- Fills the open channel in an air cylinder's end cover and shuts the front ends of two switch slots behind it, so that switches can't slide out.
- Datum: middle of the channel floor.
- Channel: 18 mm wide, 23 mm long, 10 mm deep, open at both ends and on top. The filler should end flush with the cover.
- Undercuts in both side walls at mid-length: 0.6 mm deep, from the floor to 1.5 mm up, 7.7 mm long at the wall, with R5 ends.
- Pushed in from above by hand, either way round; no tools or loose pieces.
- Load: the push of a loose switch, and knocks in handling.
- Indoor factory air with some oil mist.
- 1,500 a year.

A push-in filler with almost no load can be a thin ABS moulding. It is a box open at the bottom, 17.7 mm wide, 23 mm long and 10 mm high, with 1.1 mm walls and 0.6° of draft. An R0.6 fillet runs round the inside of the roof.

Two catches sit exactly at mid-length, so the part latches either way round. Each is 5 mm wide and freed by slits 8.2 mm high. Its tip stands 0.5 mm out from the wall and hooks 0.35 mm behind the channel's side. Over about 7 mm of free length, that bends the wall to 1.5 x 1.1 x 0.35 / 7² = 1.2 % strain, which ABS takes.

The slits lean 4° on each side. The mould's two halves can shut against each other there, so the catches need no slides.

The part in CadQuery (millimetres):

```python
"""Insert. Z is up from the floor of its channel, Y along the unit."""

import math

import cadquery as cq

COVER_L = 23
DRAFT = 0.6
BARREL_W = 55
CHANNEL_W = 18
INSERT_FLOOR, INSERT_WALL = 17.5, 1.1
INSERT_FILLET = 0.6  # inside, under its roof
SLIT_W, SLIT_H, SHUT_OFF = 2.4, 8.2, 4  # the slits beside its catches lean by the angle at which the mould's halves shut
CATCH_L = 5
CATCH_H = 1.5
CATCH_OUT = 0.5
TOP = BARREL_W / 2
INSERT_H, INSERT_W, INSERT_PARTING = TOP - INSERT_FLOOR, CHANNEL_W - 0.3, CATCH_H - 0.5


def insert_block():
    return (
        cq.Workplane("XY")
        .rect(INSERT_W, COVER_L)
        .extrude(INSERT_PARTING)
        .faces(">Z")
        .workplane()
        .rect(INSERT_W, COVER_L)
        .extrude(INSERT_H - INSERT_PARTING, taper=DRAFT)
    )


def insert_slits():
    """The slits that free the two catches."""
    middle = (CATCH_L + SLIT_W) / 2
    foot = SLIT_W / 2
    head = foot - SLIT_H * math.tan(math.radians(SHUT_OFF))
    return (
        cq.Workplane("YZ")
        .polyline([(middle - foot, 0), (middle + foot, 0), (middle + head, SLIT_H), (middle - head, SLIT_H)])
        .close()
        .extrude(CHANNEL_W, both=True)
        .mirror("XZ", union=True)
    )


cavity = (
    cq.Workplane("XY")
    .placeSketch(cq.Sketch().rect(INSERT_W - 2 * INSERT_WALL, COVER_L - 2 * INSERT_WALL).vertices().fillet(0.8))
    .extrude(INSERT_H - INSERT_WALL, taper=DRAFT)
    .faces(">Z")
    .edges()
    .fillet(INSERT_FILLET)
)

wall, tip = INSERT_W / 2, INSERT_W / 2 + CATCH_OUT
catches = (
    cq.Workplane("XZ")
    .polyline([(wall - 0.5, 0), (wall, 0), (tip, INSERT_PARTING), (tip, CATCH_H - 0.15), (wall - 0.5, CATCH_H - 0.15)])
    .close()
    .extrude((CATCH_L + SLIT_W) / 2, both=True)
    .mirror("YZ", union=True)
)

result = insert_block().cut(cavity).union(catches).cut(insert_slits())
```
